- Bearing sleeve between a splined shaft and a gear that turns freely on it.
- Shaft: 36 spline teeth, module 0.8, 25° flanks, 29.84 mm over the tips. A single 2 mm oil hole opens between its teeth at the middle of the sleeve's length.
- Gear: bore 34.00 mm, hub 12.0 mm long. It needs about 0.2 mm of end float between two washers that rest on the sleeve's ends.
- Worst load 7.2 kN radially, when the gear is locked to the shaft; it spins on the sleeve only when unloaded.
- May be put on either way round and at any tooth.
- Engine oil to 120 °C.
- 80,000 a year, two per gearbox.

Only about 2 mm is left between the spline and the gear's bore, so a thin steel sleeve does the work. It is turned from 16MnCr5 tube, broached, drilled, carburised and ground outside.

The outside is 33.92 mm, for 0.08 mm of running clearance. The length is 12.2 mm, so the washers rest on the sleeve and the 12 mm hub keeps its 0.2 mm. Over the hub's bearing length the pressure is 7,200 / (34 x 11.2) = 19 MPa.

The sleeve's 2 mm oil hole will seldom line up with the shaft's. A ring groove in the bore, 3 mm wide and 30.6 mm across, joins the two at any tooth. It lies in the middle, so the sleeve has no wrong way round.

CAD program (FreeCAD, mm):

```python
"""Short bush."""

from math import acos, cos, degrees, pi, radians, sin, tan

import FreeCAD as App
import Part
from FreeCAD import Vector


def polar(radius, angle, z=0):
    return Vector(radius * cos(radians(angle)), radius * sin(radians(angle)), z)


BUSH_RUN = 0.08
LEAD_IN = 0.5
ADDENDUM = 0.9
SPLINE = (0.8, 36, -0.25, 25)  # module, count, shift, angle
BACKLASH, SPLINE_PLAY = 0.1, 0.07
BUSH_D = 34
SHORT_HUB = 12
FLOAT = 0.2
OIL_GROOVE = (30.6, 3)
OIL_HOLE = 2


def tip_radius(teeth):
    module, count, shift, _ = teeth
    return module * (count / 2 + shift + ADDENDUM)


def turned(profile):
    """The solid of a closed profile of (radius, z)."""
    points = [Vector(r, 0, z) for r, z in profile]
    face = Part.Face(Part.makePolygon(points + points[:1]))
    return face.revolve(Vector(0, 0, 0), Vector(0, 0, 1), 360)


def tube(inside, outside, z0, z1, edge=0):
    """The profile of a tube from its diameters, with chamfers outside."""
    r, big = inside / 2, outside / 2
    return [(r, z0), *([(big - edge, z0), (big, z0 + edge), (big, z1 - edge), (big - edge, z1)] if edge else [(big, z0), (big, z1)]), (r, z1)]


def half_gap(teeth, r):
    """Half the angle between two involute flanks at radius r."""
    module, count, shift, angle = teeth
    pitch_r, alpha = module * count / 2, radians(angle)
    roll = acos(pitch_r * cos(alpha) / r)
    at_pitch = (module * (pi / 2 - 2 * shift * tan(alpha)) + BACKLASH) / 2 / pitch_r
    return degrees(at_pitch + tan(roll) - roll - tan(alpha) + alpha)


def spline_bore(teeth):
    module = teeth[0]
    return tip_radius(teeth) - 1.5 * module


def spline_hole(teeth, z):
    """The corners of the broached hole that slides on a spline; its flanks are straight"""
    module, count, _, _ = teeth
    half = [(r, half_gap(teeth, r) - degrees(SPLINE_PLAY / r)) for r in (spline_bore(teeth), tip_radius(teeth) + 0.1 * module)]
    corners = [(r, -angle) for r, angle in half[::-1]] + half
    return [polar(r, angle + k * 360 / count, z) for k in range(count) for r, angle in corners]


def broached(teeth):
    points = spline_hole(teeth, -40)
    return Part.Face(Part.makePolygon(points + points[:1])).extrude(Vector(0, 0, 80))


def oil_hole(z, d=OIL_HOLE):
    """A cross hole from the axis out along x."""
    return Part.makeCylinder(d / 2, 20, Vector(0, 0, z), Vector(1, 0, 0))


def bush_profile(hub):
    """A ring groove in the middle takes the oil to the hole, however the bush is put on."""
    bore, length, (d, width) = spline_bore(SPLINE), hub + FLOAT, OIL_GROOVE
    high, low = (length + width) / 2, (length - width) / 2
    return [*tube(2 * bore, BUSH_D - BUSH_RUN, 0, length, LEAD_IN), (bore, high), (d / 2, high), (d / 2, low), (bore, low)]


hub = SHORT_HUB

# Half a tooth of turn keeps the seam clear of the teeth and the oil hole
blank = turned(bush_profile(hub)).rotated(Vector(0, 0, 0), Vector(0, 0, 1), 180 / SPLINE[1])
bush = blank.cut(broached(SPLINE)).cut(oil_hole((hub + FLOAT) / 2))

result = bush
Part.show(result)
```
